Design the pressure body of an air-operated diaphragm valve; 800 are needed a year. Heights are from its mounting face. Four M5 screws on a 30.2 mm square, with 8.5 mm heads, hold it on a 38.2 mm square site. Three 4.6 mm ports lie in a row at 7.75 mm pitch, each with a 7.4 × 0.6 counterbore for a metal seal. The centre port feeds a soft seat ring, 9.6 outside, 5.8 inside, its top at 25.1; the outer two serve the space round it. Two metal foils, 26.4 across and 0.24 thick together, rest on their rim at 25 and flex freely inside 24.5. A 26.4 mm bonnet clamps them under an M28 × 1 nut with 10 kN, the nut's end at 29.7. Gas is metal-organic vapour, vacuum to 10 bar, 200 °C. A leaking rim must be detectable from outside.

316L suits the vapour and takes an electropolish. The body is turned from bar, with the foil lip and the M28 thread cut in one chucking so that the clamp bears squarely; flange, chamber and seat groove are milled.

An 8 mm flange carries the screws. Above it the body is round, 31.75 mm, which leaves 1.2 mm beside each screw head. The weakest ring, at the thread relief and its leak hole, has 157 mm², so 10 kN stretches it at 64 MPa.

The chamber is 24.5 mm wide and 2.5 deep, and both side ports open into its floor. In the middle stands a 10.8 mm boss with a groove 1.3 deep for the seat. The groove's thin outer wall is machined upright and then crimped in by 0.2 over the ring. The boss stops 0.1 below the lip, so that the foils meet the seat and not metal.

A 1 mm hole at 29.5, in the thread relief, leads any rim leak out to a helium sniffer.

The part in OpenSCAD (millimetres):

```openscad
// Body. As crimped over the seat; it is machined with the groove's wall upright.

$fn = 96;
EPS = 0.01;

BREAK = 0.3;
RELIEF_W = 2;
FLANGE = 38.2;
FLANGE_T = 8;
FLANGE_CORNER = 0.5;
BOLT_SQUARE = 30.2;
BOLT_HOLE = 5.6;
PORT_D = 4.6;
PORT_OFFSET = 7.75;
SEAL_BORE = 7.4;
SEAL_DEEP = 0.6;
SIDES = [0, 1, -1];
BODY_D = 31.75;
BODY_H = 36;
BODY_BEVEL = 0.8;
SNIFF_D = 1;
SNIFF_Z = 29.5;
BODY_THREAD = 28;
BODY_RELIEF_D = 28.4;
LIP_Z = 25;
POCKET_D = 26.5;
CHAMBER_D = 24.5;
CHAMBER_DEEP = 2.5;
BOSS_D = 10.8;
BOSS_DROP = 0.1;
SEAT_D = 9.6;
SEAT_ID = 5.8;
SEAT_SUNK = 1.3;
CRIMP = 0.2;      // the groove's outer wall leans over the seat
CRIMP_H = 0.7;
SEAT_Z = LIP_Z - BOSS_DROP - SEAT_SUNK;

floor_z = LIP_Z - CHAMBER_DEEP;
top = LIP_Z - BOSS_DROP;

module rod(d, z0, z1) {
    translate([0, 0, z0])
        cylinder(d = d, h = z1 - z0);
}

// Revolves a half section, given as [diameter, z].
module turned(points) {
    rotate_extrude()
        polygon([for (p = points) [p[0] / 2, p[1]]]);
}

module flange_plate(thick) {
    linear_extrude(thick)
        difference() {
            offset(delta = FLANGE_CORNER, chamfer = true)
                polygon([
                    for (i = [0 : 3])
                        for (s = [-1, 1])
                            let (a = FLANGE / 2 - FLANGE_CORNER,
                                 b = a - FLANGE_CORNER * (sqrt(2) - 1) * 0)
                                if (s == 1)
                                    [(i == 0 || i == 3) ? b : -b, i < 2 ? b : -b]
                ]);
            for (x = [-1, 1], y = [-1, 1])
                translate([x, y] * BOLT_SQUARE / 2)
                    circle(d = BOLT_HOLE);
        }
}

module flange_outline() {
    a = FLANGE / 2;
    b = a - FLANGE_CORNER;
    polygon([[a, -b], [a, b], [b, a], [-b, a], [-a, b], [-a, -b], [-b, -a], [b, -a]]);
}

module flange() {
    linear_extrude(FLANGE_T)
        difference() {
            flange_outline();
            for (x = [-1, 1], y = [-1, 1])
                translate([x, y] * BOLT_SQUARE / 2)
                    circle(d = BOLT_HOLE);
        }
}

difference() {
    union() {
        flange();
        turned([
            [0, FLANGE_T - EPS], [BODY_D, FLANGE_T - EPS],
            [BODY_D, BODY_H - BODY_BEVEL], [BODY_D - 2 * BODY_BEVEL, BODY_H], [0, BODY_H]
        ]);
    }
    rod(BODY_THREAD, SNIFF_Z, BODY_H + EPS);
    rod(BODY_RELIEF_D, SNIFF_Z - RELIEF_W / 2, SNIFF_Z + RELIEF_W / 2);
    rod(POCKET_D, LIP_Z, BODY_H + EPS);
    rod(CHAMBER_D, top, BODY_H + EPS);
    turned([
        [0, BODY_H - BREAK], [BODY_THREAD, BODY_H - BREAK],
        [BODY_THREAD + 2 * (BREAK + EPS), BODY_H + EPS], [0, BODY_H + EPS]
    ]);
    turned([
        [BOSS_D, floor_z], [CHAMBER_D, floor_z], [CHAMBER_D, top + EPS],
        [BOSS_D - 2 * CRIMP, top + EPS], [BOSS_D - 2 * CRIMP, top], [BOSS_D, top - CRIMP_H]
    ]);
    turned([
        [SEAT_ID, SEAT_Z], [SEAT_D, SEAT_Z], [SEAT_D, top - CRIMP_H],
        [SEAT_D - 2 * CRIMP, top], [SEAT_D - 2 * CRIMP, top + EPS], [SEAT_ID, top + EPS]
    ]);
    for (side = SIDES)
        translate([side * PORT_OFFSET, 0, 0]) {
            rod(PORT_D, -EPS, LIP_Z);
            rod(SEAL_BORE, -EPS, SEAL_DEEP);
        }
    // leak-test hole for the diaphragm's rim seal
    translate([0, 0, SNIFF_Z])
        rotate([90, 0, 0])
            rod(SNIFF_D, 0, BODY_D);
}
```
